The front end of a small camera arm carries a film hinge, on which the camera pans 30 degrees each way. You design the stiff facing that is bonded to the fixed half of that film, one on each side, 20 a year.

Measure from the pan axis, at the arm's mid-height, toward the arm:
- the film is 0.023 mm thick and 2 mm high, and ends 2.6 mm from the axis;
- the arm's web has a tenon 0.148 mm thick and 0.6 mm high, centred at 2.25 mm, which passes through;
- a moving link lies 0.149 mm behind the film's middle plane when at rest, and adhesive takes 0.0125 mm.

The facing's edge decides where the film starts to bend; the other half mirrors it about the axis. Keep the film's plain bending strain below 0.8 %. The hinge carries up to 0.067 N. Every milligram counts.

The edge comes first. Set 0.45 mm from the axis, it leaves 0.9 mm of free film, and 30 degrees strain it by 0.0115 x 0.524 / 0.9 = 0.67 %. At 0.35 mm it would be 0.86 %, which is too much.

Titanium foil of 0.05 mm is stiff enough to keep the bending in the film. With its adhesive, the rear one ends 0.074 mm behind the film's middle plane, which leaves 0.075 mm to the link at rest.

The skin is 2.15 x 2 mm and reaches to the fixed film's edges. Its slot is 0.248 x 0.8 mm, so the web's tenon enters with play that epoxy fills. Four windows of 0.45 x 0.55 mm take off 0.2 mg and leave bars of at least 0.22 mm.

It is laser-cut as part of a whole sheet and freed after bonding, because such a piece is hard to align by hand.

The part in build123d (millimetres):

```python
"""Nose skin, drawn flat. The pan axis is at x = 2.5, the arm lies toward -x, and y = 0 is the arm's mid-height."""

from build123d import *

skin = 0.05
film = 0.023
bond = 0.0125  # the adhesive between two layers of a laminate
laminate = 2 * (skin + bond) + film
play = 0.1
corner_room = 0.2  # a mortise is this much longer than its tenon
pan_x = 2.5
pan_flexure = 0.9
frame_h = 2.0
web_x = 0.175
tenon_h = 0.6
plate_right = -0.1
nose_window_w, nose_window_h, nose_window_xs, nose_bar = 0.45, 0.55, (0.9, 1.6), 0.25


def span(x0, x1, y0, y1):
    """The corners of a rectangle, by its edges."""
    return [(x0, y0), (x1, y0), (x1, y1), (x0, y1)]


def flat(outline, thickness, windows=(), holes=()):
    """A piece of sheet: an outline with windows, and holes (x, y, d)."""
    with BuildPart() as piece:
        with BuildSketch():
            Polygon(*outline, align=None)
            for window in windows:
                Polygon(*window, align=None, mode=Mode.SUBTRACT)
            for x, y, d in holes:
                with Locations((x, y)):
                    Circle(d / 2, mode=Mode.SUBTRACT)
        extrude(amount=thickness, dir=(0, 0, 1))
    return piece.part


def mortise(x, thickness, height):
    """The slot for an upright tenon whose middle is at x."""
    half_w, half_h = (thickness + play) / 2, (height + corner_room) / 2
    return span(x - half_w, x + half_w, -half_h, half_h)


web_mortise = mortise(web_x + laminate / 2, laminate, tenon_h)

windows = [span(x - nose_window_w / 2, x + nose_window_w / 2, z, z + nose_window_h) for x in nose_window_xs for z in (nose_bar / 2, -nose_bar / 2 - nose_window_h)]

result = flat(span(plate_right, pan_x - pan_flexure / 2, -frame_h / 2, frame_h / 2), skin, [web_mortise, *windows])
```
